Cables and air tubes must follow a robot's column as it rises 650 mm out of a cabinet. This part guides and hides them. Heights are from the floor, with the lift down.

- It is joined to the column's rear face, which is flat to 98 mm from its middle. The cables run 58 mm to one side.
- Six lines pass through: two of 8, two of 6.6 and two of 4 mm.
- They come from an energy chain 72 mm wide. Its end bracket, 68 x 21 mm, sits inside the lower mouth and has two M4 threads, 58 mm apart.
- The cabinet's top plate lies between 1,273 and 1,283 mm. The gap round the duct should be 3 mm.
- A cable box above begins at 1,308 mm.

No cable may show at any height. 100 a year.

Rectangular tube, 80 x 50 mm with a 3 mm wall, leaves 74 x 44 mm inside. That takes the 72 mm chain. Its outer edge lies 58 + 40 = 98 mm from the column's middle, just on the flat. S235 suits the weld to the column, and stock tube needs only a saw.

The length follows from the stroke. The lower mouth is at 615 mm. Fully raised it reaches 1,265 mm, still 8 mm below the top plate, so the cables never come into view. The upper end stops 0.5 mm short of the cable box, which makes the tube 692.5 mm long.

Two M4 screws hold the chain's bracket, 12 mm above the lower mouth. At full lift they stand level with the top plate, where only 3 mm is free. Their holes are therefore countersunk.

CAD program (CadQuery, mm):

```python
"""Cable duct. The origin is the tube's middle, 961.25 above the floor with the lift down; z is up and +x points away from the column."""

import cadquery as cq

SHEET = 2
CAB_TOP = 1285
MAST_TOP_T = 10
MAST_Z1 = CAB_TOP - SHEET - MAST_TOP_T
FINGER_ROOM = 25
DUCT, DUCT_WALL, DUCT_Z = (50, 80), 3, 615  # on the column's back: it covers the cables when the lift is up
LOOP_CLAMP = (68, 20, 21)
CHAIN_END_Z = DUCT_Z + 12
BOX_Z0 = MAST_Z1 + MAST_TOP_T + FINGER_ROOM
CLEAR = {3: 3.4, 4: 4.5, 5: 5.5, 6: 6.6, 8: 9, 10: 11, 12: 13.5, 14: 15.5}


def box_tube(w, h, wall, r, length):
    """A hollow section along z, about its middle."""
    outer = cq.Workplane("XY").box(w, h, length).edges("|Z").fillet(r)
    inner = cq.Workplane("XY").box(w - 2 * wall, h - 2 * wall, length).edges("|Z").fillet(r - wall)
    return outer.cut(inner)


LOOP_CLAMP_HOLES = [(s * (LOOP_CLAMP[0] / 2 - 5), 0) for s in (-1, 1)]
DUCT_L = BOX_Z0 - 0.5 - DUCT_Z

duct_screws = cq.Workplane("YZ", origin=(DUCT[0] / 2, 0, CHAIN_END_Z - DUCT_Z - DUCT_L / 2))

duct = (
    box_tube(*DUCT, DUCT_WALL, 2 * DUCT_WALL, DUCT_L)
    .copyWorkplane(duct_screws)
    .pushPoints(LOOP_CLAMP_HOLES)
    .cskHole(CLEAR[4], 2 * 1.12 * 4, 90, depth=DUCT_WALL)
)

result = duct
```
